- Base of a window cleaning robot; 30,000 a year. 5 kPa suction pulls its floor toward wet glass with about 90 N.
- Datum: centre; z up from the extended foot tips. Glass at z 4.9.
- Cover: 212 square, R8, rim z 19; 6 mm bosses end at z 38, at (±96, ±65), (±66, ±96).
- Two track drives pass the floor, |x| 50 to 93; lugs at (65, -55.3), (65, 50.8), (98, 0) and half a turn round, z 27.3.
- Fan at centre; screws (-36.2, -33.7), (36.8, -21.3), (29.2, 32.2), (-35.2, 32.2), z 20.2.
- Pad plate floats 2 mm at (±30, ±64); its seal rings 82 x 168, R8.
- Corner sleeves at (±98, ±98), neck 7.6, key 4.6, slide 2.5 inward diagonally; their boards at z 27.
- Main board: (±37, 48.5), z 36.5. Pressure hose, bore 3: (16, 48.5).
- Two water tanks hang over the floor: |x| to 56, |y| 55 to 87.5, from z 22 up.
- Battery 58 x 30, centred (0, -37.25); the fan's exhaust chimney stands to its right, from x 29.6. Rope pin above (81, -60), z 55.5.

The drives, fan, corners, main board and cover are all fastened to this piece and the suction bends it, so it is PC-ABS, injection moulded, with a 2 mm floor. The mould parts at the floor's top and opens straight, without slides.

A flat floor would sag under 90 N, so 1.7 mm walls frame the fan. The pair at y ±53.3 rise to at least z 35.5 between the drives and run on, at z 25.9, into the drives' bosses, which takes the load to the tracks. Ribs inside the seal's kerb stiffen the underside.

Screws for fan and pad plate go into blind bosses, so no thread leaks air. The intake is a grille of 61 holes, 2.2 mm each, set below the floor.

The cover may shrink differently from the chassis. Its 6 mm bosses therefore stand in 7 mm seats, the screw holes are 3.8 mm, and only the lips on the rim locate it. The corner slots leave 0.2 mm beside neck and key, and their ends are the sleeves' stops. Two prongs rise under the rope pin and shut it in.

The model, in build123d:

```python
"""Chassis."""

import math
from build123d import *

sin = lambda angle: math.sin(math.radians(angle))
cos = lambda angle: math.cos(math.radians(angle))
four = lambda x, y: [(x, -y), (x, y), (-x, y), (-x, -y)]
polar = lambda radius, angle, x=0: (x + radius * cos(angle), radius * sin(angle))
CUT = Mode.SUBTRACT
WALL, RIB, DRAFT, FINE_DRAFT, LEAD_IN = 2, 1.2, 1, 0.6, 0.4
INSIDE_R, FINE_R = 0.8, 0.5  # inside corners: half a wall, or a quarter behind a face that shows and beside a fit
BOSS_D = 6
PILOT_D = 2.3
SMALL_BOSS_D = 4.6
SMALL_PILOT_D = 1.75
WIDTH, CORNER_R = 212, 8
SKIRT_Z, SKIRT_L, FLOOR_Z, SEAM_Z = 7.3, 178, 16.5, 19
FLOOR_TOP = FLOOR_Z + WALL
COVER_SCREWS, TOWER_D, TOWER_Z = four(96, 65) + four(66, 96), 10.4, 38
TOWER_SEAT_D, TOWER_HOLE_D = 7, 3.8  # cover and chassis may shrink 0.75 apart between opposite screws
FENDER_X = (70.2, 91)
FENDER_Y = 60
FENDER_TOP = 45.2
FENCE_X = 71.3
EYE_AT = (81, -FENDER_Y)
EYE_W = 9
ROPE_PIN_D, ROPE_PIN_L, ROPE_PIN_Z = 5, 20, 55.5
PAD_Z = 3.9
PLATE_TRAVEL = 2
TREAD_Z = PAD_Z + PLATE_TRAVEL / 2  # where the tracks bear, and so where the glass lies: the pad works at mid-travel
PLATE_POSTS = four(30, 64)
POST_END_Z = 13
KERB, KERB_R, KERB_T, KERB_Z = (82, 168), 8, 1.6, 12  # the seal lies round it
SEAL_W = 2.6
SEAL_H = 3
SEAL_GRIP = 0.2
FOOT_PITCH = 196
CORNER_TRAVEL = 2.5
NECK_D = 7.6
KEY_W = 4.6
SLOT_END = 36
GUIDE_TOP = 21
WING_X, WING_L, WING_SPAN = 9, 4, 21  # wings on sleeve and cap keep a push from the side from cocking them
CORNER_POSTS = [(23, 9), (23, -9)]
CORNER_BOARD_Z = 27
SHROUD_Z = 20
INTAKE_D, INTAKE_Z, INTAKE_SLOPE, GRILLE_RINGS, GRILLE_PITCH, GRILLE_HOLE_D = 37.6, 12, 29, 4, 4, 2.2
TONGUE_R = 35
SCROLL_X = -3
SCROLL_R = 38
OUTER_SCROLL_X = 4
OUTER_SCROLL_R = SCROLL_R + OUTER_SCROLL_X - SCROLL_X
HOUSING_Z = 19.2
ROOF_Z = 31.5
FAN_SCREWS = [polar(OUTER_SCROLL_R + 7.5, 220, OUTER_SCROLL_X), polar(TONGUE_R + 7.5, 330),
              polar(SCROLL_R + 7.5, 45, SCROLL_X), polar(SCROLL_R + 7.5, 135, SCROLL_X)]
PORT_AT, PORT_TOP = (16, 48.5), 24
FRAME_X, FRAME_Y, FRAME_T, FRAME_TOP, FRAME_LOW = 46.5, 53.3, 1.7, 35.5, 25.9  # walls that carry the suction from the floor to the drives
DRIVE_X, WHEELBASE = 57, 75
TREAD_R = 19.5
TRACK_SET = 0.4  # a free tread stands so far proud, and settles under the suction
AXLE_Z = TREAD_Z + TREAD_R - TRACK_SET
CASE_LEFT = -50.5
CASE_RIGHT = 46
CASE_DEPTH = 15.5
LID_DEPTH = 6.4
SIDE_Z = 34
WELL_X = (DRIVE_X + CASE_DEPTH - 0.2, DRIVE_X + SIDE_Z + WALL + 0.5)  # the track's opening in the floor
LUG_Y = 3.3
CASE_LUGS = [(CASE_LEFT - 4.8, 8), (CASE_RIGHT + 4.8, 8)]
SIDE_LUG = (0, 41)
BOARD_Z = 36.5
FLOOR_POSTS = [(-37, 48.5), (37, 48.5)]
BATTERY = (58, 30, 25)
HALF_TURNS = [Rot(0, 0, 0), Rot(0, 0, 180)]
CORNERS = [Rot(0, 0, 90 * k) * Pos(FOOT_PITCH / 2, -FOOT_PITCH / 2) * Rot(0, 0, 135) for k in range(4)]
DRIVE_SCREWS = [(DRIVE_X + z, x) for x, z in (*CASE_LUGS, SIDE_LUG)]


def both_sides(places):
    return [*places, *[(-x, -y) for x, y in places]]


def disc(diameter, *places):
    with BuildSketch() as sketch:
        with Locations(*places or [(0, 0)]):
            Circle(diameter / 2)
    return sketch.sketch


def oblong(length, width, radius=0, *places):
    with BuildSketch() as sketch:
        with Locations(*places or [(0, 0)]):
            RectangleRounded(length, width, radius) if radius else Rectangle(length, width)
    return sketch.sketch


def slot(start, end, width):
    with BuildSketch() as sketch:
        SlotCenterPoint((Vector(start) + Vector(end)) / 2, end, width)
    return sketch.sketch


def straight(sketch, start, end, mode=Mode.ADD, on=Plane.XY):
    """Extrudes a sketch between two levels over a plane."""
    extrude(on.offset(start) * sketch, end - start, dir=on.z_dir, mode=mode)


def edges_at(shape, level, axis=Axis.Z):
    return shape.edges().filter_by_position(axis, level - 0.01, level + 0.01)


def drafted(sketch, start, end, mode=Mode.ADD, on=Plane.XY, draft=DRAFT, root=0, tip=0):
    """The same, narrowing by the draft from start to end. root: a fillet to the face that it stands on; tip: a radius round its end."""
    with BuildPart() as prism:
        extrude(sketch, abs(end - start), taper=draft)
        if tip:
            fillet(edges_at(prism, abs(end - start)), tip)
        if root:
            ground = extrude(oblong(2 * WIDTH, 2 * WIDTH), -1)
            fillet([edge for edge in edges_at(prism, 0) if edge.length < WIDTH], root)
            add(ground, mode=CUT)
        if end < start:
            mirror(about=Plane.XY, mode=Mode.REPLACE)
    add(on.offset(start) * prism.part, mode=mode)


def turned(profile, mode=Mode.ADD, places=((0, 0),), on=Plane.XY):
    """Revolves a profile of (radius, level) points at each place."""
    with BuildPart() as body:
        with BuildSketch(Plane.XZ):
            Polygon(*profile, align=None)
        revolve(axis=Axis.Z)
    add([on * (Pos(place) * body.part) for place in places], mode=mode)


def bore(diameter, mouth, end, places=((0, 0),), on=Plane.XY, lead=LEAD_IN):
    """Holes with a lead-in chamfer at the mouth."""
    radius, way = diameter / 2, math.copysign(lead, end - mouth)
    turned([(0, mouth), (radius + lead, mouth), (radius, mouth + way), (radius, end), (0, end)], CUT, places, on)


def fence_ends(width, reach):
    """Walls in line with the gear cases, from their ends toward the fenders."""
    spans = [(CASE_RIGHT + 1, reach), (-reach, CASE_LEFT - 1)]
    return [oblong(width, high - low, 0, *both_sides([(FENCE_X, (low + high) / 2)])) for low, high in spans]


def corner_slot(margin=0):
    """The sleeve's way in the chassis: the wide part stops its neck both ways, the narrow part holds the spring."""
    play = 0.2
    with BuildSketch() as sketch:
        add(slot((play, 0), (CORNER_TRAVEL + 0.1, 0), NECK_D + 2 * (play + margin)))
        add(oblong(SLOT_END + margin, KEY_W + 2 * (play + margin), 0, ((SLOT_END + margin) / 2, 0)))
    return sketch.sketch


def kerb_outline(grown=0):
    return oblong(KERB[0] + 2 * grown, KERB[1] + 2 * grown, KERB_R + grown)


inner, cradle_top = WIDTH - 2 * WALL, ROOF_Z + 11
with BuildPart() as guide:
    straight(corner_slot(1.3), FLOOR_TOP, GUIDE_TOP)
    rails = [(WING_X + CORNER_TRAVEL / 2, side * (WING_SPAN / 2 - 1)) for side in (1, -1)]
    straight(oblong(WING_L + CORNER_TRAVEL, 1.4, 0, *rails), FLOOR_TOP, GUIDE_TOP)
    drafted(disc(SMALL_BOSS_D + 0.3, *CORNER_POSTS), FLOOR_TOP, CORNER_BOARD_Z, root=INSIDE_R)
    bore(SMALL_PILOT_D, CORNER_BOARD_Z, CORNER_BOARD_Z - 6.2, CORNER_POSTS, lead=0.3)
with BuildPart() as way:
    drafted(corner_slot(), FLOOR_Z, GUIDE_TOP, draft=FINE_DRAFT)
with BuildPart() as chassis:
    # Floor and black band, notched for the corner sleeves
    drafted(oblong(WIDTH, WIDTH, CORNER_R), FLOOR_TOP, SKIRT_Z)
    drafted(oblong(inner - 0.4, inner - 0.4, CORNER_R - WALL), SKIRT_Z, FLOOR_Z, CUT)
    fillet(chassis.edges().filter_by_position(Axis.Z, FLOOR_Z - 0.01, FLOOR_Z + 0.01), 0.8)
    drafted(oblong(40.6, 40.6, 0, *four(SKIRT_L / 2 + 20, SKIRT_L / 2 + 20)), SKIRT_Z, FLOOR_Z, CUT, draft=2)
    fillet([e for e in chassis.edges() if SKIRT_Z < e.center().Z < FLOOR_Z - 2 and max(abs(e.center().X), abs(e.center().Y)) > WIDTH / 2 - 0.5
            and abs((e % 0).Z) > 0.9], 0.6)
    straight(oblong(WIDTH, WIDTH, CORNER_R) - oblong(inner - 3, inner - 3, CORNER_R - WALL), FLOOR_TOP, SEAM_Z)
    # Lips that locate the cover
    lip = inner / 2 - 0.2 - RIB / 2
    straight(oblong(RIB, 170, 0, (lip, 0), (-lip, 0)) + oblong(30, RIB, 0, *four(70, lip)), SEAM_Z, SEAM_Z + 2)
    # A deep frame round the fan, which runs into the drives' bosses, and ribs under the tanks
    for length, top, root in ((2 * DRIVE_SCREWS[0][0], FRAME_LOW, INSIDE_R), (2 * DRIVE_X - 4, FRAME_TOP, 0)):
        drafted(oblong(length, FRAME_T, 0, *both_sides([(0, FRAME_Y)])), FLOOR_TOP, top, draft=FINE_DRAFT, root=root)
    drafted(oblong(FRAME_T, 2 * FRAME_Y, 0, *both_sides([(FRAME_X, 0)])), FLOOR_TOP, FRAME_LOW, draft=FINE_DRAFT, root=INSIDE_R)
    straight(oblong(120, RIB, 0, *both_sides([(0, 72), (0, 88)])) + oblong(RIB, 88 - FRAME_Y, 0, *four(FRAME_X, (88 + FRAME_Y) / 2)), FLOOR_TOP, FLOOR_TOP + 2.8)
    # Under the floor: the kerb with the seal's groove round it, and ribs inside it
    drafted(kerb_outline(), FLOOR_Z, KERB_Z, draft=FINE_DRAFT)
    drafted(kerb_outline(-KERB_T + 0.05), KERB_Z, FLOOR_Z, CUT, draft=FINE_DRAFT, tip=INSIDE_R)
    groove = SEAL_W - 2 * SEAL_GRIP
    straight(kerb_outline(groove + RIB) - kerb_outline(groove), FLOOR_Z, FLOOR_Z - SEAL_H + 0.6)
    for rib in (oblong(KERB[0] - KERB_T, 1.4, 0, (0, 0), (0, 40), (0, -40)), oblong(1.4, KERB[1] - KERB_T)):
        drafted(rib, FLOOR_Z, KERB_Z + 0.4, draft=FINE_DRAFT, root=FINE_R)
    # Perforated intake and the pressure port
    radius = INTAKE_D / 2
    drafted(disc(INTAKE_D + 6), FLOOR_Z, INTAKE_Z, draft=INTAKE_SLOPE, root=INSIDE_R)
    turned([(0, INTAKE_Z + 1.6), (radius - 0.8, INTAKE_Z + 1.6), (radius - 0.1, INTAKE_Z + 3), (radius, FLOOR_TOP), (0, FLOOR_TOP)], CUT)
    grille = [(0, 0)] + [polar(GRILLE_PITCH * ring, 60 * k / ring) for ring in range(1, GRILLE_RINGS + 1) for k in range(6 * ring)]
    straight(disc(GRILLE_HOLE_D, *grille), INTAKE_Z, INTAKE_Z + 2, CUT)
    for ring_d in (42, 50):  # a labyrinth under the impeller keeps air from running back into its eye
        straight(disc(ring_d + 1.5) - disc(ring_d - 1.5), FLOOR_TOP, SHROUD_Z - 0.5)
    drafted(disc(3.4, PORT_AT), FLOOR_TOP, PORT_TOP)
    straight(disc(1.2, PORT_AT), FLOOR_Z, PORT_TOP, CUT)
    # Fenders keep the wires off the tracks
    drafted(oblong(FENDER_X[1] - FENDER_X[0], WALL, 0, *four(sum(FENDER_X) / 2, FENDER_Y)), FLOOR_TOP, FENDER_TOP, draft=FINE_DRAFT, root=INSIDE_R)
    for end in fence_ends(1.7, FENDER_Y):
        drafted(end, FLOOR_TOP, FENDER_TOP, draft=FINE_DRAFT, root=INSIDE_R)
    # Wells of the two drives, two prongs that shut the rope pin in, and the drives' bosses
    case = oblong(CASE_DEPTH + LID_DEPTH + 2, CASE_RIGHT - CASE_LEFT + 1, 1, (DRIVE_X + (CASE_DEPTH - LID_DEPTH + 1.2) / 2, (CASE_LEFT + CASE_RIGHT) / 2))
    well = case + oblong(WELL_X[1] - WELL_X[0], WHEELBASE + 2 * TREAD_R + 3, 2, (sum(WELL_X) / 2, 0))
    for turn in HALF_TURNS:
        straight(turn * well, FLOOR_Z, FLOOR_TOP + INSIDE_R, CUT)
    prongs = [(EYE_AT[0] + side * (EYE_W + ROPE_PIN_L) / 4, EYE_AT[1]) for side in (1, -1)]
    drafted(oblong(4, 2.4, 0, *prongs), FLOOR_TOP, ROPE_PIN_Z - ROPE_PIN_D / 2 - 0.2, draft=FINE_DRAFT)
    drafted(disc(BOSS_D + 0.3, *both_sides(DRIVE_SCREWS)), FLOOR_TOP, AXLE_Z + LUG_Y, root=FINE_R)
    bore(PILOT_D, AXLE_Z + LUG_Y, FLOOR_TOP, both_sides(DRIVE_SCREWS))
    # Guides of the four corners, and posts for their boards
    add([corner * guide.part for corner in CORNERS])
    add([corner * way.part for corner in CORNERS], mode=CUT)
    # Towers for the cover screws: their seats and holes have play, and the lips alone locate the cover
    drafted(disc(TOWER_D, *COVER_SCREWS), FLOOR_TOP, TOWER_Z + 1, root=INSIDE_R)
    drafted(disc(TOWER_SEAT_D + 0.2, *COVER_SCREWS), FLOOR_Z, TOWER_Z - WALL, CUT)
    bore(TOWER_SEAT_D, TOWER_Z + 1, TOWER_Z, COVER_SCREWS)
    straight(disc(TOWER_HOLE_D, *COVER_SCREWS), TOWER_Z - WALL, TOWER_Z, CUT)
    # Blind bosses for fan, pad plate and board: no hole opens the suction space
    straight(disc(BOSS_D, *FAN_SCREWS), FLOOR_TOP, HOUSING_Z + 1)
    drafted(disc(BOSS_D, *FAN_SCREWS), FLOOR_Z, INTAKE_Z - 0.2)
    bore(PILOT_D, HOUSING_Z + 1, INTAKE_Z + 1, FAN_SCREWS)
    drafted(disc(BOSS_D, *PLATE_POSTS), FLOOR_Z, POST_END_Z)
    straight(disc(BOSS_D, *PLATE_POSTS), FLOOR_TOP, FLOOR_TOP + 2.7)
    bore(PILOT_D, POST_END_Z, FLOOR_TOP + 1.3, PLATE_POSTS)
    drafted(disc(BOSS_D, *FLOOR_POSTS), FLOOR_TOP, BOARD_Z, root=FINE_R)
    drafted(oblong(3, 3, 0, *[(x, FRAME_Y - 1.5) for x, _ in FLOOR_POSTS]), FLOOR_TOP, FRAME_TOP, draft=FINE_DRAFT)
    drafted(disc(2.8, *FLOOR_POSTS), FLOOR_Z, BOARD_Z - 8, CUT)
    bore(SMALL_PILOT_D, BOARD_Z, BOARD_Z - 6, FLOOR_POSTS, lead=0.3)
    # Battery cradle: the frame is its front wall and the fan's chimney its right one
    drafted(oblong(BATTERY[0] + 4, FRAME_T, 0, (0, -FRAME_Y)), FLOOR_TOP, cradle_top, draft=FINE_DRAFT)
    drafted(oblong(FRAME_T, 10, 0, (-BATTERY[0] / 2 - 1.15, 5 - FRAME_Y)), FLOOR_TOP, cradle_top, draft=FINE_DRAFT)

result = chassis.part
```
